In a three-stage gear train this pinion drives the last wheel and carries the wheel that drives it. It turns at up to 345 rpm round a fixed 3 mm pin, between two faces 16 mm apart; take the lower face as z 0. Two flanged bushes, 4.5 mm outside and 5 mm long with a flange 7.5 x 0.75 mm, go in its ends. The last wheel has 60 teeth of module 0.6, stands 24.3 mm away and spans z 1 to 6.5. The carried wheel has a 7.5 mm bore, is 3.5 mm wide and must sit at z 7.15. The torque between the two reaches 0.91 N m when the overload clutch slips. The room is greased and closed. One per gripper, 400 a year.

The centre distance and module leave 21 teeth. At 0.91 N m on a 6.3 mm pitch radius they carry 144 N, so the pinion is 16MnCr5, turned, hobbed, case-hardened and ground where it fits.

The teeth are 6.2 mm wide and cover the last wheel's 5.5 mm. Their upper end is the shoulder that sets the carried wheel's height. Above it the hub is 7.53 mm, 0.03 mm larger than the wheel's bore, so a press fit carries the torque and no key has to weaken a hub with 1.5 mm of wall. Past the wheel the hub drops to 7.3 mm, so the wheel slides on freely before it is pressed. The body is 14.1 mm long. With both bush flanges that leaves 0.4 mm of end float in the 16 mm room. The bore is 4.5 mm, for the bushes.

CAD program (CadQuery, mm):

```python
"""Second pinion. Here z = 0 is its lower end, 0.95 mm above the room's lower face: a bush flange and half the end float."""

import math
import cadquery as cq

LEAD = 0.3  # lead-in of bores and shaft ends
SECOND_PINION = (0.6, 21)
PRESSURE_ANGLE = 20
BACKLASH = 0.03
PRESS = 0.03
CLUSTER_H = 14.1
HUB_D = 7.5
HUB_FREE_D = 7.3
SECOND_PINION_W = 6.2
SECOND_WHEEL_W = 3.5
BUSH_D = 4.5


def polar(radius, angle):
    return radius * math.cos(math.radians(angle)), radius * math.sin(math.radians(angle))


def tip_d(gear):
    return gear[0] * (gear[1] + 2)


def gear_outline(gear):
    """Involute teeth, the first one on +x."""
    module, teeth = gear
    pitch = module * teeth / 2
    base, root, tip = pitch * math.cos(math.radians(PRESSURE_ANGLE)), pitch - 1.25 * module, pitch + module

    def involute(r):
        a = math.acos(min(base / r, 1))
        return math.tan(a) - a

    def half(r):
        return math.degrees((math.pi * module / 2 - BACKLASH) / (2 * pitch) + involute(pitch) - involute(r))

    radii = [base + (tip - base) * (k / 4) ** 1.5 for k in range(5)]
    step = 360 / teeth
    outline = cq.Workplane("XY").moveTo(*polar(root, -half(base)))
    for k in range(teeth):
        at = k * step
        outline = (
            outline.lineTo(*polar(base, at - half(base)))
            .spline([polar(r, at - half(r)) for r in radii[1:]], includeCurrent=True)
            .threePointArc(polar(tip, at), polar(tip, at + half(tip)))
            .spline([polar(r, at + half(r)) for r in radii[-2::-1]], includeCurrent=True)
            .lineTo(*polar(root, at + half(base)))
            .threePointArc(polar(root, at + step / 2), polar(root, at + step - half(base)))
        )
    return outline.close()


# A turned blank with teeth cut in its largest step, which stands a hair over the tips.
blank_r = tip_d(SECOND_PINION) / 2 + 0.01
seat_r = (HUB_D + PRESS) / 2
free_r = HUB_FREE_D / 2
bore_r = BUSH_D / 2
seat_top = SECOND_PINION_W + SECOND_WHEEL_W

blank = (
    cq.Workplane("XZ")
    .polyline([
        (bore_r + LEAD, 0),
        (blank_r - LEAD, 0),
        (blank_r, LEAD),
        (blank_r, SECOND_PINION_W),
        (seat_r, SECOND_PINION_W),
        (seat_r, seat_top),
        (free_r, seat_top + LEAD),
        (free_r, CLUSTER_H - LEAD),
        (free_r - LEAD, CLUSTER_H),
        (bore_r + LEAD, CLUSTER_H),
        (bore_r, CLUSTER_H - LEAD),
        (bore_r, LEAD),
    ])
    .close()
    .revolve(360, (0, 0, 0), (0, 1, 0))
)

tooth_gaps = (
    cq.Workplane("XY")
    .circle(tip_d(SECOND_PINION) / 2 + 1)
    .extrude(SECOND_PINION_W)
    .cut(gear_outline(SECOND_PINION).extrude(SECOND_PINION_W))
)

result = blank.cut(tooth_gaps)
```
